- One of two upright plates that hold an FPV camera between them in the nose of a small quadcopter.
- Datum: underside of the floor, at the middle of the floor slot. Floor and roof are 2 mm plates, with inner faces at heights 2 and 27 mm.
- Both have a slot 4.6 mm long and 2.2 mm wide, in line. The plate goes in as the roof is lowered and must need no screws.
- In line with the plate, a post begins 7.8 mm ahead of the datum, and the arm clamp 8.5 mm behind it.
- Cameras have one or two M2 screws a side, the two 6 mm apart, and must tilt from level to at least 30 degrees.
- The camera is light; the plate must not conduct. Indoors, cheap.
- 2,000 a year.

With no screws allowed, the plate holds itself by a tab at each end. The tabs are 4.4 mm wide and 2 mm thick, which leaves 0.2 mm of play in the slots, and they end flush with the outer faces of floor and roof. Small round reliefs beside them let the shoulders sit flat, 25 mm apart.

The body is 14 mm wide, so it stays about 0.8 mm clear of the post in front and 1.5 mm clear of the clamp behind.

For tilt, the upper camera screw sits in a short upright slot and the lower one in a curved slot of 6 mm radius about it. That slot spans 38 degrees. A second upright slot, a round hole and two level slots give other positions. All are 2.1 mm wide for M2. I rout it from 2 mm phenolic laminate: it insulates, and the flat shape needs no tool.

The model, in CadQuery:

```python
"""Camera plate, drawn lying flat: x points forward and y up from the datum.
z runs through the thickness, with the middle of the floor slot at z = 1."""

import math
import cadquery as cq

PLATE = 2
ARM_THICK = 3
POST_SHORT = 20
ARM_Z = PLATE
REAR_Z = ARM_Z + ARM_THICK
DECK_Z = REAR_Z + PLATE
TOP_Z = DECK_Z + POST_SHORT
ROOF_Z = TOP_Z + PLATE
M2_SLOT = 2.1
CHEEK_LONG = 14
CHEEK_CHAMFER = 2  # both rear corners
CHEEK_ROUND = 0.5
TAB = 4.4
TAB_LEAD = 0.3
TAB_RELIEF = 0.7
LEVEL_SLOT, LEVEL_SLOT_Z = 4.6, (7.3, 22.3)
PIVOT = (-2.4, 17.8)
PIVOT_PITCH, PIVOT_SLOT = 3.1, 1
FRONT_HOLE_Z = 17.3
TILT_RADIUS, TILT_RANGE = 6, 38  # about the upper end of the rear pivot slot


def make_camera_plate():
    half, pivot_x, pivot_z = CHEEK_LONG / 2, *PIVOT
    tab = TAB / 2
    relief_mid, relief_end = tab + TAB_RELIEF, tab + 2 * TAB_RELIEF

    plate = (
        cq.Workplane("XY")
        .moveTo(tab, 0)
        .lineTo(tab, PLATE)
        .threePointArc((relief_mid, PLATE + TAB_RELIEF), (relief_end, PLATE))
        .lineTo(half, PLATE)
        .lineTo(half, TOP_Z)
        .lineTo(relief_end, TOP_Z)
        .threePointArc((relief_mid, TOP_Z - TAB_RELIEF), (tab, TOP_Z))
        .lineTo(tab, ROOF_Z)
        .lineTo(-tab, ROOF_Z)
        .lineTo(-tab, TOP_Z)
        .threePointArc((-relief_mid, TOP_Z - TAB_RELIEF), (-relief_end, TOP_Z))
        .lineTo(CHEEK_CHAMFER - half, TOP_Z)
        .lineTo(-half, TOP_Z - CHEEK_CHAMFER)
        .lineTo(-half, PLATE + CHEEK_CHAMFER)
        .lineTo(CHEEK_CHAMFER - half, PLATE)
        .lineTo(-relief_end, PLATE)
        .threePointArc((-relief_mid, PLATE + TAB_RELIEF), (-tab, PLATE))
        .lineTo(-tab, 0)
        .close()
        .extrude(PLATE)
    )
    plate = plate.edges("|Z").filter(lambda e: abs(e.Center().x) > TAB).fillet(CHEEK_ROUND)
    plate = plate.edges("|Z").edges("<Y or >Y").fillet(TAB_LEAD)

    level_slots = (
        cq.Workplane("XY")
        .pushPoints([(0, z) for z in LEVEL_SLOT_Z])
        .slot2D(LEVEL_SLOT + M2_SLOT, M2_SLOT)
        .extrude(PLATE)
    )
    pivot_slots = (
        cq.Workplane("XY")
        .pushPoints([PIVOT, (pivot_x + PIVOT_PITCH, pivot_z)])
        .slot2D(PIVOT_SLOT + M2_SLOT, M2_SLOT, 90)
        .extrude(PLATE)
    )

    def tilt_point(radius, angle):
        a = math.radians(angle)
        return (pivot_x + radius * math.cos(a),
                pivot_z + PIVOT_SLOT / 2 + radius * math.sin(a))

    inner, outer = TILT_RADIUS - M2_SLOT / 2, TILT_RADIUS + M2_SLOT / 2
    start, middle, end = -90, -90 + TILT_RANGE / 2, -90 + TILT_RANGE
    tilt_slot = (
        cq.Workplane("XY")
        .moveTo(*tilt_point(outer, start))
        .threePointArc(tilt_point(outer, middle), tilt_point(outer, end))
        .tangentArcPoint(tilt_point(inner, end), relative=False)
        .threePointArc(tilt_point(inner, middle), tilt_point(inner, start))
        .tangentArcPoint(tilt_point(outer, start), relative=False)
        .close()
        .extrude(PLATE)
    )
    front_hole = (
        cq.Workplane("XY")
        .center(pivot_x + 2 * PIVOT_PITCH, FRONT_HOLE_Z)
        .circle(M2_SLOT / 2)
        .extrude(PLATE)
    )
    return plate.cut(level_slots).cut(pivot_slots).cut(tilt_slot).cut(front_hole)


result = make_camera_plate()
```
